Forty balls of 22.225 mm circulate in a greased slewing ring, 9° apart on a 342.5 mm circle, and a spacer between each pair must stop them rubbing; that makes 40,000 spacers a year. Balls and spacers enter by turns through a radial hole of 23 mm, the last ball when all the others are in place, so the row must be able to close up and make room. The groove around the row has nearly the balls' diameter, the spacers carry only the light push of ball on ball, and the ring works from -30 to +60 °C.

Neighbouring balls leave only 4.6 mm between them, too little for a plain disc to stay upright. A cupped sleeve reaches round both balls and is guided by them. PA6 slides well on greased steel, and 40,000 a year pays for a mould.

The sleeve is 19 mm in diameter and 12 mm long. Seen from the side its diagonal is about 22.3 mm, so it just passes the 23 mm hole, and it stays some 1.2 mm clear of the groove.

The cups are 0.15 mm larger in radius than the balls. Over the whole row this lets the parts close up by about 14 mm; the last ball needs about 9 mm to get past the rims of its two spacers. A 12 mm bore keeps the wall at 3.5 mm and holds grease. Inside and outside have 1° draft from the middle, for a straight pull.

CAD program (FreeCAD, mm):

```python
"""Spacer."""

import math
import FreeCAD as App
import Part
from FreeCAD import Vector

RACE_R = 171.25
BALL_D = 22.225
BALLS = 40
BALL_STEP = 360 / BALLS
SPACER_D, SPACER_BORE, SPACER_L, SPACER_PLAY = 19, 12, 12, 0.15
DRAFT = 1  # degrees, on the moulding
SLOPE = math.tan(math.radians(DRAFT))


def polar(radius, angle):
    return radius * math.cos(math.radians(angle)), radius * math.sin(math.radians(angle))


to_ball, end, lean = polar(RACE_R, BALL_STEP / 2)[1], SPACER_L / 2, SLOPE * SPACER_L / 2
points = [(SPACER_BORE / 2, 0), (SPACER_BORE / 2 + lean, -end), (SPACER_D / 2 - lean, -end),
          (SPACER_D / 2, 0), (SPACER_D / 2 - lean, end), (SPACER_BORE / 2 + lean, end)]
profile = Part.Face(Part.makePolygon([Vector(x, 0, z) for x, z in points + points[:1]]))
spacer = profile.revolve(Vector(0, 0, 0), Vector(0, 0, 1), 360)
for z in (to_ball, -to_ball):
    spacer = spacer.cut(Part.makeSphere(BALL_D / 2 + SPACER_PLAY, Vector(0, 0, z)))

result = spacer
Part.show(result)
```
